This part ties a Raspberry Pi Model B to the battery pack below it and steadies a Wi-Fi stick that carries a camera. Datum: middle of the computer's front edge, at its top face; y to the rear, x to the right, seen from the front.

- Computer: 1.6 mm thick, holes at (10, 25.5) and (-15.5, 80); header leads at x = -27 to -22 reach z = -3.2. Its card holder hangs down to z = -4.6 at x = -16.5 to 11.5, y = 0 to 17. Its USB socket overhangs to y = 91, above z = 0; that socket's leads are as long as the header's and stand at x = -6 to 1, y = 75.5 and 78.1, and at x = -9.1 and 4.1, y = 77 and 82.6.
- Pack: 41 mm wide, roof at z = -5.1, with a pilot 7 mm across and 1 mm high under each hole.
- Servo bridge: its leg stands at (-32.5, 20) on z = 0, with a 5 mm pilot 1 mm deep and an M2 screw.
- Stick: 19.5 x 9 mm, R3.2, axis at x = -2.5, z = 11.8, from y = 92.5 to 148.5. Stick and camera weigh 31 g, centred near y = 140.
- Leads down the left side at x = -26.5: one of 2.6 mm at z = -14.5, three of 1.1 mm at z = -9.

Ten a year, splashed.

The stick is the awkward neighbour: 0.3 N near y = 140 would hang on the computer's USB socket. A stay from the tray's rear end carries a closed collar at y = 101 to 108, with 0.2 mm clearance at the sides, which takes the weight; the socket only keeps the front end down.

The base is a 1.5 mm plate with an open middle. Two 9.6 mm posts take the computer's screws, and seats under them drop over the pack's pilots. Two plain 4 mm rests support the other corners.

The bridge's leg stands outside the pack, so an outrigger reaches it, running 3 mm deeper beside the pack and dipping under the header to leave 0.4 mm below the leads. Its post holds a brass M2 insert.

At the rear left, a comb takes the leads from the side; the 2.6 mm lead snaps through a 2.2 mm gap. One PA12 powder print does all this, and on edge its stay bends along the layers.

CAD program (build123d, mm):

```python
"""Tray."""

from build123d import *

FIT = 0.2  # clearance a side on printed pieces
LEAD_IN = 0.4  # chamfer on the seats and in the collar's mouth
M2_CLEAR, M25_CLEAR = 2.4, 2.9  # clearance holes
M2_INSERT, M2_INSERT_LONG = 3, 3  # heat-set insert M2 x 3
PACK_W = 41
PILOT_D = 7
PILOT_H = 1
PI_T = 1.6
PI_HOLES = [(10, 25.5), (-15.5, 80)]
PITCH = 2.54
HEADER_AT = (-24.5, 2.3)
USB_X = -2.5
USB_Z = (3.3, 11.8)
AXIS_Y = 20
STAND, TRAY_T, TRAY_W, TRAY_Y, TRAY_BAR, TRAY_R = 3.5, 1.5, 38, (19, 85), 7, 3
TRAY_Z, RIB_TOP = -PI_T - STAND, -PI_T - 0.6
POST_D, RESTS, REST_D = 9.6, [(-15.5, 25.5), (8, 80)], 4
LEG_AT = (-32.5, AXIS_Y)
LEG_PILOT = 5
LEG_SEAT_D = 8.6
ARM_W = 6.4
OUTRIGGER_DEEP = 3  # below the tray, beside the pack
STAY_W, STAY_Y, CRADLE_Y, CRADLE_T = 8, (80, 92), (101, 108), 1.5
COMB_X, COMB_Y, COMB_W = -26.5, (74, 82), 8
POWER_LEAD, POWER_LEAD_Z, SERVO_WIRE, SERVO_WIRE_Z = 2.6, -14.5, 1.1, -9
STICK_W = 19.5
STICK_H = 9
STICK_R = 3.2
UP = (Align.CENTER, Align.CENTER, Align.MIN)


def block(x0, x1, y0, y1, z0, z1, mode=Mode.ADD):
    with Locations((x0, y0, z0)):
        Box(x1 - x0, y1 - y0, z1 - z0, align=Align.MIN, mode=mode)


def pegs(places, d, z0, z1, mode=Mode.ADD):
    """Upright cylinders at the places (x, y)."""
    with Locations(*[(x, y, z0) for x, y in places]):
        Cylinder(d / 2, z1 - z0, align=UP, mode=mode)


def rods(places, d, y0, y1, mode=Mode.ADD):
    """Cylinders along y at the places (x, z)."""
    with Locations(*[Location((x, y0, z), (-90, 0, 0)) for x, z in places]):
        Cylinder(d / 2, y1 - y0, align=UP, mode=mode)


def seat(places, d, depth):
    """Flat-bottomed holes with a lead-in, at locations whose z points out of the piece."""
    with BuildPart(mode=Mode.PRIVATE) as cutter:
        with BuildSketch(Plane.XZ):
            Polygon((0, -depth), (d / 2, -depth), (d / 2, -LEAD_IN), (d / 2 + LEAD_IN, 0), (d / 2 + LEAD_IN, LEAD_IN), (0, LEAD_IN), align=None)
        revolve(axis=Axis.Z)
    with Locations(*places):
        add(cutter.part, mode=Mode.SUBTRACT)


def on_top(places, z):
    return [Pos(x, y, z) for x, y in places]


def from_below(places, z):
    return [Location((x, y, z), (180, 0, 0)) for x, y in places]


def across(y):
    """The upright plane across the tray at y; its normal points to the front (-y)."""
    return Plane.XZ.offset(-y)


def bar(w, h, r, y0, y1, at=(0, 0), mode=Mode.ADD):
    """A rounded rectangle about (x, z), drawn along y."""
    with BuildSketch(across(y1)) as outline:
        with Locations(at):
            RectangleRounded(w, h, r)
    extrude(outline.sketch, amount=y1 - y0, mode=mode)


(y0, y1), z = TRAY_Y, USB_Z[1]
leg_x, leg_y = LEG_AT
keel, edge = z - STICK_H / 2 - CRADLE_T, COMB_X - COMB_W / 2
with BuildPart() as tray:
    with BuildSketch(Plane.XY.offset(TRAY_Z)):
        with Locations((0, (y0 + y1) / 2)):
            RectangleRounded(TRAY_W, y1 - y0, TRAY_R)
            RectangleRounded(TRAY_W - 2 * TRAY_BAR, y1 - y0 - 4 * TRAY_BAR, TRAY_R, mode=Mode.SUBTRACT)
    extrude(amount=TRAY_T)
    # outrigger for the bridge's leg, cranked under the header's leads
    rib = (leg_y - ARM_W / 3, leg_y + ARM_W / 2)
    block(leg_x, TRAY_BAR - TRAY_W / 2, *rib, TRAY_Z, RIB_TOP)
    block(leg_x, -PACK_W / 2 - FIT, *rib, TRAY_Z - OUTRIGGER_DEEP, TRAY_Z)
    block(HEADER_AT[0] - PITCH, HEADER_AT[0] + PITCH, *rib, TRAY_Z + TRAY_T, RIB_TOP, Mode.SUBTRACT)
    pegs([LEG_AT], LEG_SEAT_D, TRAY_Z - OUTRIGGER_DEEP, 0)
    seat(on_top([LEG_AT], 0), LEG_PILOT + 2 * FIT, PILOT_H)
    seat(on_top([LEG_AT], -PILOT_H), M2_INSERT, M2_INSERT_LONG)
    pegs([LEG_AT], M2_CLEAR, TRAY_Z - OUTRIGGER_DEEP, 0, Mode.SUBTRACT)
    # stay, and the closed collar that the Wi-Fi stick is pushed through
    with BuildSketch(Plane.YZ.offset(USB_X)):
        Polygon((STAY_Y[0], TRAY_Z), (STAY_Y[1] + CRADLE_T, TRAY_Z), (CRADLE_Y[1], keel), (CRADLE_Y[1], z), (CRADLE_Y[0], z), (CRADLE_Y[0], keel), (STAY_Y[1], RIB_TOP), (STAY_Y[0], RIB_TOP), align=None)
    extrude(amount=STAY_W / 2, both=True)
    bar(STICK_W + 2 * CRADLE_T, STICK_H + FIT + 2 * CRADLE_T, STICK_R + CRADLE_T, *CRADLE_Y, (USB_X, z + FIT / 2))
    bar(STICK_W + 2 * FIT, STICK_H + FIT, STICK_R, *CRADLE_Y, (USB_X, z + FIT / 2), Mode.SUBTRACT)
    chamfer(tray.faces().sort_by(Axis.Y)[-1].inner_wires()[0].edges(), LEAD_IN)
    # comb into which the four leads are pressed from the side
    block(edge, PI_HOLES[1][0], *COMB_Y, TRAY_Z, RIB_TOP)
    block(edge, -PACK_W / 2 - FIT, *COMB_Y, POWER_LEAD_Z - COMB_W / 2, TRAY_Z)
    rods([(COMB_X, POWER_LEAD_Z)], POWER_LEAD + 4 * FIT, *COMB_Y, Mode.SUBTRACT)
    block(edge, COMB_X, *COMB_Y, POWER_LEAD_Z - POWER_LEAD / 2 + FIT, POWER_LEAD_Z + POWER_LEAD / 2 - FIT, Mode.SUBTRACT)
    bar(4 * SERVO_WIRE, 2 * SERVO_WIRE, 2 * FIT, *COMB_Y, (COMB_X, SERVO_WIRE_Z), Mode.SUBTRACT)
    block(edge, COMB_X, *COMB_Y, SERVO_WIRE_Z - SERVO_WIRE / 2, SERVO_WIRE_Z + SERVO_WIRE / 2, Mode.SUBTRACT)
    # the computer stands on two screwed posts, which drop over the pack's pilots, and on two rests
    pegs(RESTS, REST_D, TRAY_Z, -PI_T)
    pegs(PI_HOLES, POST_D, TRAY_Z, -PI_T)
    seat(from_below(PI_HOLES, TRAY_Z), PILOT_D + 2 * FIT, PILOT_H + FIT)
    pegs(PI_HOLES, M25_CLEAR, TRAY_Z, 0, Mode.SUBTRACT)

result = tray.part
```
